To reduce the flow of a hydraulic pump, a control piston pushes its tilting plate flat through this loose rod, with up to 16.7 kN at a pressure peak of 315 bar. Both ends swivel in half-round sockets of 10 mm diameter: one is sunk in the plate's flat face, and the other, 61.1 mm from it centre to centre, in the floor of a 14 mm bore, 16 mm deep, in the piston. As the plate swings, the rod leans between 42° and 19° from the square to its face, but never more than 3° from the piston's axis; it works in mineral oil at -20 to 90 °C, and we need 6,000 a year.

The rod only ever pushes, so it needs no catches, just a ball of 9.9 mm at each end. Both ends are alike, and it cannot be fitted the wrong way round.

What decides its shape is the 42° lean. A 10 mm shank carried right up to the ball would strike the plate's face beside the socket. A 7 mm neck crosses the face inside the socket's edge. There the stress is 16,700 N / 38.5 mm² = 434 MPa, which calls for an alloy steel such as 42CrMo4.

Between the necks the shank is 10 mm, which stays about 1 mm clear of the piston's bore at 3°. Buckling is no concern: even a plain 7 mm rod of this length would yield before it buckled.

I turn it from bright bar. The balls rub in their sockets under full load, so the rod is then ground, nitrided and lapped.

The model, in FreeCAD:

```python
"""Control rod."""

import FreeCAD as App
import Part
from FreeCAD import Vector
from math import cos, radians, sin, sqrt

SWASH = 18
PIVOT_X = 72
NECK_FILLET = 1.5
SOLE = 12
ROD_ARM = 54
CONTROL_TILT = 22
CONTROL_SOCKET = 12
ROD_BALL_R = 4.95
ROD_D = 10
ROD_NECK_R = 3.5
ROD_NECK_L = 7
ROD_FLAT = 4.8
CONTROL_AT = Vector(159, 0, 90.5)
CONTROL_WAY = Vector(-cos(radians(CONTROL_TILT)), 0, -sin(radians(CONTROL_TILT)))
BORE_PLUG = (30, 1.5, 16, 2.5, 36, 5, 14)
AXIAL = App.Placement(Vector(0, 0, 0), App.Rotation(Vector(0, 0, 1), Vector(0, -1, 0), Vector(1, 0, 0)))  # z along the shaft, x up, y toward the suction side
TILTED = AXIAL * App.Placement(Vector(0, 0, PIVOT_X), App.Rotation(Vector(0, 1, 0), -SWASH))
ROD_FRONT = TILTED.multVec(Vector(ROD_ARM, 0, -SOLE))
ROD_REAR = CONTROL_AT + CONTROL_WAY * (BORE_PLUG[2] + CONTROL_SOCKET)
ROD_L = (ROD_REAR - ROD_FRONT).Length


def ball_and_neck(ball, neck, blend):
    """Where a fillet between a ball at the origin and its neck touches the ball, and the neck."""
    z = sqrt((ball + blend) ** 2 - (neck + blend) ** 2)
    return Vector((neck + blend) * ball / (ball + blend), 0, z * ball / (ball + blend)), Vector(neck, 0, z)


on_ball, on_neck = ball_and_neck(ROD_BALL_R, ROD_NECK_R, NECK_FILLET)
flat = Vector(sqrt(ROD_BALL_R ** 2 - ROD_FLAT ** 2), 0, -ROD_FLAT)
blend_centre = on_neck + Vector(NECK_FILLET, 0, 0)
to_middle = (on_ball + on_neck) * 0.5 - blend_centre
on_blend = blend_centre + to_middle * (NECK_FILLET / to_middle.Length)

ball_arc = Part.Arc(flat, Vector(ROD_BALL_R, 0, 0), on_ball).toShape()
neck_arc = Part.Arc(on_ball, on_blend, on_neck).toShape()
outline = Part.makePolygon([
    on_neck,
    Vector(ROD_NECK_R, 0, ROD_NECK_L),
    Vector(ROD_D / 2, 0, ROD_NECK_L + 4),
    Vector(ROD_D / 2, 0, ROD_L / 2),
    Vector(0, 0, ROD_L / 2),
    Vector(0, 0, -ROD_FLAT),
    flat,
])
profile = Part.Face(Part.Wire([ball_arc, neck_arc] + outline.Edges))
half = profile.revolve(Vector(0, 0, 0), Vector(0, 0, 1), 360)
rod = half.fuse(half.mirror(Vector(0, 0, ROD_L / 2), Vector(0, 0, 1)))

result = rod
Part.show(result)
```
